- The moving plate of a holding brake: springs push it against a friction disc, a magnet pulls it back.
- Datum: the magnet's pole face; the plate rests 0.06 mm off it when new, 0.14 when worn.
- Poles: 6.4 to 12.8 and 18.6 to 25.4 in diameter.
- On a 22 mm circle: six springs of 6.3 N at 20, 60, 140, 180, 260 and 300°; three guide spacers, 2.8 round, at 80, 200 and 320°; three screw heads, 3 round and 1.6 high, at 40, 160 and 280°.
- Two sleeved leads, 1.6 round, pass at 0°, 10.8 out and 0.85 to each side.
- Friction disc: rubs from 15.8 to 18.6.
- Shaft: 6 mm, turning. Housing: 25.8 bore.
- Holds 0.15 N m on the spacers, with 0.5° of play at most either way.
- Needed: 10,000 a year.

The plate closes the magnet's circuit, so it has to be soft steel and thick enough for the flux. At 1.9 mm the ring section round the inner pole is π x 12.8 x 1.9 = 76 mm². Lifting 38 N of springs takes about 1 T there, well within what DC01 carries. That thickness also sinks the 1.6 mm screw heads.

The outline is flat and full of notches, which suits stamping. Grinding makes both faces flat, because the air gap is only 0.06 mm, and nickel plating keeps them from rusting.

It is 25 mm across, with a 6.8 mm hole round the shaft. The notches at the spacers are 2.95 mm wide. Their 0.15 mm of play lets the plate slide but turn only 0.4° either way. Those at the screw heads are 3.3 mm wide and touch nothing. A 4.4 mm notch passes the leads.

The model, in build123d:

```python
"""Pressure plate.

z = 0 is its face toward the magnet, 0.06 mm off the pole face when new; z points to the friction disc.
"""

from math import cos, dist, radians, sin
from build123d import *

BRAKE_PCD = 22
BRAKE_SETS = 3
BRAKE_MOUNT_ANGLE = 40
SPACER_ANGLE = 80
PLATE_T = 1.9
PLATE_D = 25
PLATE_BORE = 6.8
SPACER_D = 2.8
SPACER_PLAY = 0.15
HEAD_NOTCH_W = 3.3
LEAD_NOTCH_W, LEAD_NOTCH_OUT = 4.4, 9.4


def polar(r, angle):
    return r * cos(radians(angle)), r * sin(radians(angle))


def outline(corners):
    """The sketch of a polygon of (x, y, corner radius)."""
    with BuildSketch() as shape:
        Polygon(*[corner[:2] for corner in corners], align=None)
        for radius in sorted({r for _, _, r in corners if r}):
            points = shape.vertices()
            fillet([min(points, key=lambda v: dist((v.X, v.Y), (x, y))) for x, y, r in corners if r == radius], radius)
    face = shape.face()
    return Sketch([face if face.normal_at().Z > 0 else -face])


LEAD_NOTCH = [(x, side * LEAD_NOTCH_W / 2, 1) for x, side in ((LEAD_NOTCH_OUT, -1), (PLATE_D / 2 + 1.5, -1), (PLATE_D / 2 + 1.5, 1), (LEAD_NOTCH_OUT, 1))]


def plate_notches(spacer_notch):
    """(angle, width) of the round notches: for the heads of the body's screws, and at the spacers."""
    turns = [k * 360 / BRAKE_SETS for k in range(BRAKE_SETS)]
    return [*[(BRAKE_MOUNT_ANGLE + a, HEAD_NOTCH_W) for a in turns], *[(SPACER_ANGLE + a, spacer_notch) for a in turns]]


bore = PLATE_BORE
thickness = PLATE_T
spacer_notch = SPACER_D + SPACER_PLAY

with BuildPart() as plate:
    with BuildSketch():
        Circle(PLATE_D / 2)
        Circle(bore / 2, mode=Mode.SUBTRACT)
        add(outline(LEAD_NOTCH), mode=Mode.SUBTRACT)
        for angle, width in plate_notches(spacer_notch):
            SlotCenterPoint(polar(BRAKE_PCD / 2 + 2, angle), polar(BRAKE_PCD / 2, angle), width, mode=Mode.SUBTRACT)
    extrude(amount=thickness)

result = plate.part
```
